A robot's cabinet stands on four corner columns between a deck and a top plate. This is the column at the front corner on the door side. Heights are from the deck's upper face.

- Deck: 6.35 mm thick, with a 6.6 mm hole on the column's axis. A 2.5 mm pin stands 5.5 mm out of it, 6.5 mm from the axis away from the doors and 6.5 mm toward the rear.
- Top plate: underside at 660 mm, 6.6 mm hole on the same axis.
- Door side, 10 mm from the axis: the door frame is held by M4 screws at 58, 334 and 633 mm.
- Front side, 10 mm from the axis: a sensor plate by M4 screws at 498 and 623 mm, and a shelf flange by an M5 screw at 346 mm.
- Worst load: 80 N toward the door side at 598 mm; assume this column takes it alone.
- Indoors, dry; 200 a year.

Both side faces lie 10 mm from the axis, so 20 mm square bar gives them without milling. I saw aluminium 6061-T6 to 660 mm, then drill and tap it in a jig.

The load bends the foot with 80 × 0.598 = 48 N m. The section modulus is 20³ / 6 = 1,333 mm³, so the stress is 36 MPa. At the lowest side thread it is about 40 MPa; the alloy yields at some 275. The foot's M6 screw holds 48 / 0.010 = 4.8 kN.

Each end has one central M6 thread, 16 mm deep. A single screw would let the bar turn while it is tightened, and the side threads would then miss their holes. A 2.6 mm hole in the foot, 7 mm deep, drops over the deck's pin and keeps the bar square. The side threads are 12 mm deep, and those on the two faces sit at different heights so that they don't meet.

The model, in build123d:

```python
"""Lock upright."""

from build123d import *

WALL = 3  # formed covers
SEAM = 3
BAND_TOP = 345
COVER_Z = BAND_TOP + SEAM
PITCH = {3: 0.5, 4: 0.7, 5: 0.8, 6: 1}
DOWEL_D = 2.5
DOWEL_AT = (-6.5, 6.5)
DOWEL_WAY, DOWEL_DEPTH = DOWEL_D + 0.1, 7
BAR = 20
DECK_TOP = BAND_TOP - WALL
LEVEL = 330
UPRIGHT_Y = 244
FRAME_SCREWS = [(-UPRIGHT_Y, 400), (-UPRIGHT_Y, 676), (-UPRIGHT_Y, 975), (UPRIGHT_Y, 676)]  # the hinges' screws hold it too
SHELF_TOP = DECK_TOP + LEVEL
FLANGE_SCREW = 16
FACE_SCREW_Z = (840, 965)
DOOR_H = LEVEL - 4
DOOR_Z = COVER_Z + DOOR_H / 2
HINGE_Z = 108
HINGE_SCREW = 15
UP = (0, 0, 1)
DOWN = (0, 0, -1)
RIGHT = (1, 0, 0)
BACK = (0, 1, 0)
FORE = (0, -1, 0)
CUT = Mode.SUBTRACT
BASE = (Align.CENTER, Align.CENTER, Align.MIN)
HANG = (Align.CENTER, Align.CENTER, Align.MAX)


def at(point, way=UP):
    """A place whose z points that way."""
    return Plane(origin=point, z_dir=way).location


def holes(points, d, depth, way=UP):
    """Holes from the points, into a face that looks that way."""
    with Locations(*[at(p, way) for p in points]):
        Cylinder(d / 2, depth, align=HANG, mode=CUT)


def tapped(points, size, depth, way=UP):
    """Blind threads, drilled three pitches deeper."""
    holes(points, size, depth, way)
    holes(points, size - PITCH[size], depth + 3 * PITCH[size], way)


def make_bar(length, across=(), along=()):
    """Square bar, tapped M6 at both ends; across and along: (way, z) of its M4 and M5 side threads, which a dowel in its foot keeps facing their way."""
    with BuildPart() as bar:
        Box(BAR, BAR, length, align=BASE)
        tapped([(0, 0, length)], 6, 16)
        tapped([(0, 0, 0)], 6, 16, DOWN)
        if across or along:
            holes([(*DOWEL_AT, 0)], DOWEL_WAY, DOWEL_DEPTH, DOWN)
        for size, threads in ((4, across), (5, along)):
            for way, z in threads:
                tapped([(way[0] * BAR / 2, way[1] * BAR / 2, z)], size, 12, way)
    return bar.part


HINGE_HOLES = [z + s * HINGE_SCREW for z in (-HINGE_Z, HINGE_Z) for s in (-1, 1)]
HINGE_SCREW_Z = [DOOR_Z + level + z for level in (0, LEVEL) for z in HINGE_HOLES]
SHELF_SCREW_Z = SHELF_TOP + FLANGE_SCREW
door_side = True
end = FORE

small = [(RIGHT, z) for y, z in FRAME_SCREWS if door_side and y * end[1] > 0]
small += [(RIGHT, z) for z in HINGE_SCREW_Z if door_side and end == BACK]
small += [(FORE, z) for z in FACE_SCREW_Z if end == FORE]

result = make_bar(2 * LEVEL, [(way, z - DECK_TOP) for way, z in small], [(end, SHELF_SCREW_Z - DECK_TOP)])
```
